- The first phalanx of this prosthetic finger is a soft elastomer, too weak to take its drive pins directly. This part brings the drive's torque into it; one lies in each side of the finger's fork.
- Datum: the knuckle axis, and the line from it to the middle joint, 37 mm away.
- Shaft: 3.96 mm, the finger swings on it.
- Drive pins: two, 1.5 mm across, 3.7 mm from the axis, 45° to either side of the line, toward the fingertip.
- Across the finger: the drive wheel's face is 3.0 mm from the middle plane, and the fork's outer face 5.0 mm. Sensor wires also need part of that.
- Load: 3.3 N m per finger, shared by two of these parts.
- 160 a year.

Each drive pin carries 3.3 / (2 × 0.0037) = 446 N, half of it in each plate. In 0.8 mm sheet that is 223 / (1.5 × 0.8) = 186 MPa of bearing pressure, easy for spring-hard 301 and hopeless for an elastomer. The thin sheet leaves room for the soft body and the wires.

The outline is laser cut. The shaft and pin holes are then drilled and reamed in the jig that drills the drive wheel, so both pins bear together.

From the knuckle the plate runs 24 mm up the phalanx, so the torque spreads over a long lever instead of tearing at the root. Three 3 mm holes in that tongue fill with elastomer when the finger is moulded; the plugs lock the plate in its own plane, where the torque acts, without relying on adhesion alone. They do not hold it sideways: the holes open onto the fork's empty gap, so the plugs have no heads, and only the bond keeps the tongue's end from lifting into the gap. The steel must therefore be primed before moulding. Corners are rounded, and tumbling takes off the burrs that would cut into the soft material.

The part in CadQuery (millimetres):

```python
"""Root plate. One lies in each side of a bone's fork. The wheel's pins drive them, and they spread the torque along the first phalanx"""

import math
import cadquery as cq

ROOT_PLATE_T, ROOT_KEY_D, ROOT_KEYS = 0.8, 3, [(0, 11), (-1, 16), (-2, 20.5)]
ROOT_PLATE = [(-4, -4, 3.9), (4, -4, 3.9), (4.6, 3.5, 4), (3.8, 9), (3.8, 16, 6), (1.4, 24, 3), (-5.4, 24, 3), (-5.4, 10, 0.8), (-3.7, 9.4, 0.8), (-4.6, 3, 4)]
WHEEL_PIN = 1.5
WHEEL_PIN_R = 3.7
WHEEL_PIN_ANGLE = 45
BORE = 4


def sin(a):
    return math.sin(math.radians(a))


def cos(a):
    return math.cos(math.radians(a))


def profile_plate(profile, thickness):
    """A plate from a side profile; a third number rounds that corner."""
    body = cq.Workplane("XY").polyline([p[:2] for p in profile]).close().extrude(thickness)
    for x, y, r in (p for p in profile if len(p) == 3):
        corner = cq.selectors.NearestToPointSelector((x, y, thickness / 2))
        body = body.edges("|Z").edges(corner).fillet(r)
    return body


WHEEL_PINS = [(WHEEL_PIN_R * cos(a), WHEEL_PIN_R * sin(a)) for a in (-WHEEL_PIN_ANGLE, WHEEL_PIN_ANGLE)]

plate = profile_plate(ROOT_PLATE, ROOT_PLATE_T)
for d, places in ((BORE, [(0, 0)]), (WHEEL_PIN, [at[::-1] for at in WHEEL_PINS]), (ROOT_KEY_D, ROOT_KEYS)):
    plate = plate.faces(">Z").workplane(origin=(0, 0, 0)).pushPoints(places).hole(d)

result = plate
```
